This piece holds the sample above a membrane disc in a laboratory vacuum filter, and presses the disc's margin to seal it. Heights are from the disc's upper face.

- Disc: 25 mm across, on a flat seat. At least 2.5 cm² must stay open.
- Centring: a rim of 38.8 mm bore stands 2.4 mm high round the seat.
- Clamp: two parallel fork edges, 28 mm apart and centred on the axis, press down at a height of 13.2 mm with 47 N in all. From 14 mm up to 30 mm, the body must stay within 27 mm across for the forks to slide on.
- Contents: 30 ml plus 5 ml spare, poured from a beaker. The level is read from outside, from 10 to 30 ml in steps of 5 ml or finer.
- Length: 150 mm at most.
- Care: brushing, ethanol, steam at 134 °C, dry heat at 180 °C.
- Quantity: 2,000 a year.

The level must show and the piece must bear 180 °C, so it is borosilicate glass, worked from 25 mm tube on a glass lathe and annealed. A mould would be hard to pay for at 2,000 a year.

The 20 mm bore leaves 3.1 cm² open and puts 30 ml at 95.5 mm. It runs straight to 112 mm, where it holds 35 ml, then flares to a 40 mm mouth for pouring. Total length is 128 mm.

The foot is gathered to 38 mm, which leaves 0.4 mm a side in the rim, and is ground flat to press the disc evenly. Its edge is 10 mm high. From there the back slopes up to the tube, and at 14 mm from the axis it reaches 13.2 mm, where the fork edges bear.

Marks every 2 ml are engraved 0.2 mm deep with rounded roots, since sharp ones would start cracks. Those at 10, 20 and 30 ml are longer.

The part in CadQuery (millimetres):

```python
"""Funnel."""

import cadquery as cq
from math import pi

FLANGE_D, FLANGE_EDGE_R, ARRIS = 38, 1.5, 0.5  # the arris rounds the ground foot's outer rim, and half that radius the bore's
TUBE_D, NECK_R = 25, 2
BORE, FOOT_H, FUNNEL_H = 20, 10, 128
MOUTH_D, MOUTH_WALL, LIP_R, FLARE_H, FLARE_R = 40, 2.2, 0.6, 16, 6
MARKS_ML = range(10, 31, 2)  # each tick stands at that volume above the membrane
TICK_W, TICK_DEPTH, TICK_R = 0.8, 0.2, 0.3  # engraved with round roots, then stained and fired
TICK_PAIR = 9  # a long tick is two cuts, this many degrees either side
BASE_FLANGE_H = 3
RING_H = 8
RIM_H = 2.5
DISC_T = 0.12
SHEET = 1.5
PIVOT_H = 14
NOTCH_D = 28
SEAT_Z = RING_H - RIM_H
STACK_H = BASE_FLANGE_H + SEAT_Z + DISC_T + FOOT_H
SHOULDER_H = (PIVOT_H - SHEET - STACK_H / 2) * (FLANGE_D - TUBE_D) / (FLANGE_D - NOTCH_D)
FUNNEL_OUTER = [(FLANGE_D / 2, 0, ARRIS), (FLANGE_D / 2, FOOT_H, FLANGE_EDGE_R), (TUBE_D / 2, FOOT_H + SHOULDER_H, NECK_R),
                (TUBE_D / 2, FUNNEL_H - FLARE_H, FLARE_R), (MOUTH_D / 2, FUNNEL_H, LIP_R)]
FUNNEL_INNER = [(BORE / 2, 0, ARRIS / 2), (BORE / 2, FUNNEL_H - FLARE_H, FLARE_R), (MOUTH_D / 2 - MOUTH_WALL, FUNNEL_H, LIP_R)]
TICKS = [(ml * 1000 / (pi * BORE**2 / 4), angle) for ml in MARKS_ML for angle in ((0,) if ml % 10 else (-TICK_PAIR, TICK_PAIR))]


def outline(corners):
    """A polygon, rounded at each corner."""
    points = [(x, y) for x, y, _ in corners]
    sketch = cq.Sketch().polygon(points + points[:1])
    for x, y, radius in corners:
        sketch = sketch.reset().vertices(cq.selectors.NearestToPointSelector((x, y, 0))).fillet(radius)
    return sketch.reset()


funnel = cq.Workplane("XZ").placeSketch(outline(FUNNEL_OUTER + FUNNEL_INNER[::-1])).revolve(360, (0, 0, 0), (0, 1, 0))

tick = (
    cq.Workplane("XY")
    .box(TICK_W, TUBE_D / 2, TICK_W)
    .edges("|Y")
    .fillet(TICK_R)
    .translate((TUBE_D / 2 - TICK_DEPTH + TICK_W / 2, 0, 0))
)
for z, angle in TICKS:
    funnel = funnel.cut(tick.rotate((0, 0, 0), (0, 0, 1), angle).translate((0, 0, z)))

result = funnel
```
